- Part of a welded bracket that reaches under a loader's beam and holds up the sheet guard in front. This piece leads the load down behind the beam.
- Datum: the beam's top; distances are downward. A steel mounting plate, 110 wide, covers 12 to 92 behind the beam. A 40 mm square tube runs forward to the guard, with its underside at 390.
- A cable tray passes behind the mounting plate, leaving 43 between them.
- The guard's weight and a person leaning on it put 290 N on the bracket, 643 in front of this piece: 186 N m.
- Two brackets per machine, 120 a year. Indoors, with coolant mist.

With 43 mm between plate and cable tray, a 40 mm square tube fits and leaves 3. It also matches the tube that runs forward, so the two meet face to face with equal widths and need no fitting.

The moment is the same all the way down. A 2 mm wall gives a section modulus of about 3,500 mm³, and 186 N m makes 53 MPa in S235, under a quarter of yield. A solid bar would only add weight to an overhanging beam.

I saw it square to 370. The lower end is flush with the forward tube's underside at 390. The upper end stops at 20, so the tube overlaps the mounting plate by 72 of its 80 height. That gives two long upright welds, which carry the moment far better than a butt joint on the plate's lower edge would. No holes are needed; the finished bracket is powder coated.

The part in CadQuery (millimetres):

```python
"""Bracket drop. z points up from its lower end, which lies 390 below the beam's top."""

import cadquery as cq

BRACKET_TUBE = 40
BRACKET_WALL = 2
BRACKET_R = 4
BRACKET_Z = -390
BRACKET_DROP_L = -BRACKET_Z - 20


def rounded_bar(width, height, radius, length):
    return cq.Workplane("XY").rect(width, height).extrude(length).edges("|Z").fillet(radius)


def bracket_tube(length):
    outer = rounded_bar(BRACKET_TUBE, BRACKET_TUBE, BRACKET_R, length)
    inner = rounded_bar(
        BRACKET_TUBE - 2 * BRACKET_WALL,
        BRACKET_TUBE - 2 * BRACKET_WALL,
        BRACKET_R - BRACKET_WALL,
        length,
    )
    return outer.cut(inner)


def make_bracket_drop():
    return bracket_tube(BRACKET_DROP_L)


result = make_bracket_drop()
```
